A mobile robot backs up to its wall dock and charges through two contacts in its steel rim.

- Each carries 8 A at 29 V for up to eight hours, every day.
- The dock's sprung pin has a 4 mm tip and lands up to 6 mm off centre.
- Datum: the outer face of an insulating bush in the rim, 24 mm across with a 6.2 mm bore. The contact sits on that face.
- Behind it come 10 mm of bush, rim and insulating spacer, then the lead's ring lug (1 mm) and an M6 lock nut, up to 8 mm high.
- The rim must not become live: keep at least 2 mm of insulation showing round the contact.
- Wiped with disinfectant, rubbed by the pin, bumped by trolleys.
- 600 pieces a year.

One turned piece does both jobs: a flat head for the pin and a threaded stud for the lead. Free-cutting brass conducts well and threads cleanly, and 5 microns of nickel keep disinfectant from tarnishing it.

The pin's edge can land 6 + 2 = 8 mm off centre, so the head has a radius of 9 mm. On the 24 mm bush that leaves at least 3 mm of insulation all round. The head is 2 mm thick and its face is plain, with no slot in which the pin could catch. But a wholly round head gives nothing to hold it by: once the nut's locking ring grips the thread, such a contact turns with the nut, and the lug stays loose. So the head has two opposite flats, 17 mm across, for a thin spanner; they lie 8.5 mm off centre, still outside the pin's 8 mm.

The stud is M6, to suit the nut, and 20 mm long. Bush, rim and spacer take 10 mm, lug and nut up to 9 more, so the thread comes right through the nut's locking ring. Even at the thread's core of about 18 mm², 8 A is 0.45 A/mm², so the stud stays cool. Its end is chamfered by 0.6 mm to start the nut.

The model, in build123d:

```python
"""Charging contact."""

from build123d import *

CONTACT_ROWS = [(0, -20), (2.4, -20), (3, -19.4), (3, 0), (9, 0), (9, 2), (0, 2)]
CONTACT_FLATS = 17  # across the head, for a thin spanner


def outline(rows):
    """A polygon through (x, y) or (x, y, corner radius)."""
    with BuildSketch() as sketch:
        add(Face(Wire.make_polygon([row[:2] for row in rows])))
        for row in rows:
            if len(row) > 2:
                fillet(sketch.vertices().sort_by_distance((*row[:2], 0))[0], row[2])
    return sketch.sketch


def spin(rows, mode=Mode.ADD, at=Pos()):
    revolve(at * (Plane.XZ * outline(rows)), Axis(at.position, at.z_axis.direction), mode=mode)


with BuildPart() as part:
    spin(CONTACT_ROWS)
    Box(20, CONTACT_FLATS, 50, mode=Mode.INTERSECT)  # only the head is wide enough to be cut

result = part.part
```
